The gate of a work platform is a welded rectangle of 25 mm square tube with a 2 mm wall. It needs a middle rail, so that nobody can slip through.

- The stiles' inner faces are 530 mm apart.
- The gate's top and bottom rails have their centre-lines 312.5 mm above and below this one.
- Someone may fall against it: 890 N at its middle, across the gate.
- The ends are welded all round to the stiles. The gate is then degreased and oven-cured with its paint.
- It sees occasional rain.
- One per platform, 1,000 a year.

With both ends welded shut against the stiles, this bar is a sealed hollow that goes through an oven. A 4 mm hole, 30 mm from one end, lets the air out. It pierces only the underside, where water does not collect on it.

The bar is 25 × 25 × 2 mm tube in S355, flush with the stiles on both faces. It is sawn square to 530 mm, and the vent is its only hole.

Taken as simply supported, it sees 890 × 530 / 4 = 118 N·m. With a section modulus of about 1,230 mm³ that is 96 MPa, against a yield of 355. A smaller tube would carry the load, but it would add a second section to the saw and leave a step at the stiles.

CAD program (OpenSCAD, mm):

```openscad
// Gate bar.

$fn = 96;

TUBE = 25;
WALL = 2;
TUBE_R = 3;
VENT_D = 4;
VENT_AT = 30; // vents each closed hollow
OPENING = 590;
GATE_GAP = 5;
GATE_W = OPENING - 2 * GATE_GAP;

module rounded_square(size, r) {
    offset(r = r) square(size - 2 * r, center = true);
}

// Square tube along x, from one end; +y is up, so the vent is underneath.
module tube(length) {
    difference() {
        rotate([90, 0, 90])
            linear_extrude(length)
                difference() {
                    rounded_square(TUBE, TUBE_R);
                    rounded_square(TUBE - 2 * WALL, TUBE_R - WALL);
                }
        // vent
        translate([VENT_AT, 0, 0])
            rotate([90, 0, 0])
                cylinder(h = TUBE, d = VENT_D);
    }
}

tube(GATE_W - 2 * TUBE);
```
